On a robot's base a stop block slides 144 mm to either side of its middle, guided by two parallel bars, until it meets a cast lug. From that middle, the lugs' inner faces lie at ±171.5 mm and their outer faces at ±215.5, with holes of 35.5 mm; the block runs on plain PTFE-lined bushes for a 35 mm shaft. When the robot crashes into the block, the blow tips it and puts up to 1.7 kN m of bending into each bar. Bars must go in and out from the side with the base in place. Dust and a little oil are present, and 3,000 bars are needed yearly.

Bending in a crash settles the steel. A 35 mm round has a section modulus of 4,210 mm³, so 1.7 kN m gives about 400 MPa. Plain carbon bar would be at its yield point; quenched and tempered 42CrMo4 has roughly 750 MPa.

I take bright bar, ground to f7 and Ra 0.4 µm, which already has the surface that the bushes want, so turning is limited to the ends. The bar is 441 mm long, 5 mm past each lug. A groove of 33 mm diameter and 1.6 mm width lies right at each lug's outer face and takes a standard circlip. The grooves are outside the lugs, where the bar carries no bending, and 3.4 mm of bar remains beyond each. With one clip off, the bar draws out sideways. Chamfers of 0.8 mm lead it through the bushes without cutting their lining, and blackening, kept lightly oiled, holds off rust.

The part in CadQuery (millimetres):

```python
"""Stop bar."""

import cadquery as cq

LEAD_IN = 0.8
CIRCLIP = {17: (1, 16.2, 1.1), 30: (1.5, 28.6, 1.6), 35: (1.5, 33, 1.6), 45: (1.75, 42.5, 1.85)}  # DIN 471: thickness, groove diameter, groove width

DRAG_TRAVEL = 144
DRAG_LENGTH = 55
DRAG_BAR_D = 35
DRAG_LUG = 44
DRAG_FACE = DRAG_TRAVEL + DRAG_LENGTH / 2
DRAG_BACK = DRAG_FACE + DRAG_LUG
DRAG_BAR_END = DRAG_BACK + 5

_, groove_d, groove_width = CIRCLIP[DRAG_BAR_D]

bar = (
    cq.Workplane("XY")
    .circle(DRAG_BAR_D / 2)
    .extrude(DRAG_BAR_END, both=True)
    .faces("<Z or >Z")
    .edges()
    .chamfer(LEAD_IN)
)

for z in (-DRAG_BACK - groove_width, DRAG_BACK):
    groove = (
        cq.Workplane("XY", origin=(0, 0, z))
        .circle((DRAG_BAR_D + 1) / 2)
        .circle(groove_d / 2)
        .extrude(groove_width)
    )
    bar = bar.cut(groove)

result = bar
```
